Carries a three-jaw air gripper on the sloped face of a robot tool, and its air too. Positions are in mm from the face's centre.

Tool face:
- M4 threads at (±18, ±8.7) and (±8.7, ±18); use any four.
- Air ports at (0, −5.5) and (0, 5.5).
- 4 H7 pin holes, 4.2 deep, at (−17, 0) and (14, 0).

Gripper, 50 mm in diameter at its base:
- Three M3 screws on a 42 mm circle at 30°, 150° and 270°, with 5 mm centring sleeves, 3 long, at the first two.
- Air ports on a 39 mm circle: at 285° from the tool's (0, −5.5), at 255° from the other.

Dealers swap it with ordinary keys and must not be able to fit it wrongly. Air is at 6 bar. Load: 3.5 kg, 107 mm from the tool's face. The gripper's base lies 10 mm off the tool's face. 300 a year.

The two hole patterns collide. The gripper's screws at 30° and 150° land at (±18.2, 10.5), almost on the M4 threads at (±18, 8.7). So the upper pair of M4 moves to (±8.7, 18), and the lower pair stays at (±18, −8.7), clear of the air ports. Their countersunk heads lie 0.7 mm below the surface, under the gripper.

The piece is a disc, 52 mm across and 10 thick, milled from 6061, with a 47 mm foot. Two channels are drilled in from the rim and plugged there with M3 screws. In plan, one passes only 2.2 mm from the other's port, so two 2.5 mm bores at one level would break into each other. They run at 3.8 and 6.9 mm from the tool's face, with more than 1 mm of metal between them.

Pins pressed in at the two unequal distances let it seat one way only. Every port has a sunk seat for an O-ring.

CAD program (CadQuery, mm):

```python
"""Three-jaw coupler."""

import math
import cadquery as cq

PITCH = {2: 0.4, 3: 0.5, 4: 0.7, 5: 0.8, 6: 1}
CLEARANCE = {2: 2.4, 3: 3.4, 4: 4.5, 6: 6.6}
SUNK_HEAD = 2.24  # ISO 10642 head, in diameters
LEAD_IN = 0.3
REAM_STOCK = 0.2
REAM_RUN_OUT = 0.5
PORT_SEAT_D, PORT_SEAT_DEPTH = 5.2, 0.8  # for an O-ring 3 x 1
HELD_SEAT_D = 5.9  # grips an O-ring 4 x 1 by its rim, where a joint is closed blind
SLEEVE_D = 5
SLEEVE_SEAT = 1.6
DOWEL_PRESS = 0.02
FACE_LONG, FACE_SHORT = 18, 8.7  # M4 pattern of a tool face
FACE_SCREWS = [(-FACE_LONG, -FACE_SHORT), (FACE_LONG, -FACE_SHORT), (-FACE_SHORT, FACE_LONG), (FACE_SHORT, FACE_LONG)]
FACE_DOWELS = [(-17, 0), (14, 0)]
FACE_DOWEL_D = 4
FACE_DOWEL_DEPTH = 4.2
VALVE_PITCH = 5.5  # of the ports on the valve behind the tool's face; the face's own two ports lie two pitches apart
FACE_PORTS = [(0, -VALVE_PITCH), (0, VALVE_PITCH)]
COUPLER_T, COUPLER_D, COUPLER_FOOT_D, COUPLER_FOOT_H = 10, 52, 47, 1.5
COUPLER_SCREW_SINK, PLUG_RUN_OUT = 0.7, 1.4
CHANNEL_D, CHANNEL_LOW, CHANNEL_HIGH = 2.5, 3.8, 6.9
CHANNEL_RUN_OUT = 0.495  # past the port's axis; the drill's point stays within the port
MOUNT_CIRCLE = 42
PORT_CIRCLE, PORT_ANGLE = 39, 15
PLUG = 3
UP, DOWN = cq.Vector(0, 0, 1), cq.Vector(0, 0, -1)


def polar(r, angle):
    return r * math.cos(math.radians(angle)), r * math.sin(math.radians(angle))


MOUNTS = [polar(MOUNT_CIRCLE / 2, a) for a in (30, 150, 270)]
BASE_PORT, ROD_PORT = (polar(PORT_CIRCLE / 2, 270 + k * PORT_ANGLE) for k in (1, -1))


def drilled(d, depth, mouth, out):
    """A drill's cylinder, from its mouth into the work; out points out of the work."""
    return cq.Solid.makeCylinder(d / 2, depth, mouth - out * depth, out)


def reamed(d, depth):
    """A hole that something is pushed into, with its lead-in; it goes down from the origin."""
    r, core = d / 2, round(d - REAM_STOCK, 1) / 2
    end = depth + REAM_RUN_OUT
    return (
        cq.Workplane("XZ")
        .polyline([(0, 0), (r + LEAD_IN, 0), (r, -LEAD_IN), (r, -depth), (core, -depth), (core, -end), (0, -end)])
        .close()
        .revolve(360, (0, 0, 0), (0, 1, 0))
    )


def gallery(plug, depth, mouth, out, angle=118):
    """An air way with the seat of its plug, ending in the drill's point."""
    r = (plug - PITCH[plug]) / 2
    point = r / math.tan(math.radians(angle / 2))
    start, end = 0.5, -depth
    seat_end = -(plug + PLUG_RUN_OUT)
    return (
        cq.Workplane(cq.Plane(origin=mouth, xDir=DOWN, normal=DOWN.cross(out)))
        .polyline([(0, start), (plug / 2, start), (plug / 2, seat_end), (r, seat_end), (r, end), (0, end - point)])
        .close()
        .revolve(360, (0, 0, 0), (0, 1, 0))
    )


def channel(face_port, gripper_port, z, rim):
    """A cross-drilling through both ports: its mouth on the rim, its direction outwards and its length."""
    a, b = cq.Vector(*face_port, z), cq.Vector(*gripper_port, z)
    way = (b - a).normalized()
    along = a.x * way.x + a.y * way.y
    length = math.sqrt(along**2 + rim**2 - a.x**2 - a.y**2) - along
    return a + way * length, way, length + CHANNEL_RUN_OUT


top = cq.Workplane("XY", origin=(0, 0, COUPLER_T))

coupler = (
    cq.Workplane("XY")
    .circle(COUPLER_FOOT_D / 2)
    .extrude(COUPLER_FOOT_H)
    .faces(">Z")
    .workplane()
    .circle(COUPLER_D / 2)
    .extrude(COUPLER_T - COUPLER_FOOT_H)
)

# Screws and dowels to the tool face
coupler = (
    coupler.copyWorkplane(top)
    .pushPoints(FACE_SCREWS)
    .cskHole(CLEARANCE[4], SUNK_HEAD * 4 + 2 * COUPLER_SCREW_SINK, 90)
)
dowel_hole = reamed(FACE_DOWEL_D - DOWEL_PRESS, FACE_DOWEL_DEPTH).rotate((0, 0, 0), (1, 0, 0), 180)
for x, y in FACE_DOWELS:
    coupler = coupler.cut(dowel_hole.translate((x, y, 0)))

# Threads and sleeve seats for the gripper
coupler = coupler.copyWorkplane(top).pushPoints(MOUNTS).hole(3)
for x, y in MOUNTS[:2]:
    coupler = coupler.cut(reamed(SLEEVE_D, SLEEVE_SEAT).translate((x, y, COUPLER_T)))

# The two air channels
for face_port, gripper_port, z in zip(FACE_PORTS, (BASE_PORT, ROD_PORT), (CHANNEL_LOW, CHANNEL_HIGH)):
    for port, out, depth, seat_d in (
        (cq.Vector(*face_port, 0), DOWN, z, HELD_SEAT_D),
        (cq.Vector(*gripper_port, COUPLER_T), UP, COUPLER_T - z, PORT_SEAT_D),
    ):
        coupler = coupler.cut(drilled(CHANNEL_D, depth, port, out))
        coupler = coupler.cut(drilled(seat_d, PORT_SEAT_DEPTH, port, out))
    mouth, way, length = channel(face_port, gripper_port, z, COUPLER_D / 2)
    coupler = coupler.cut(gallery(PLUG, length, mouth, way))

result = coupler
```
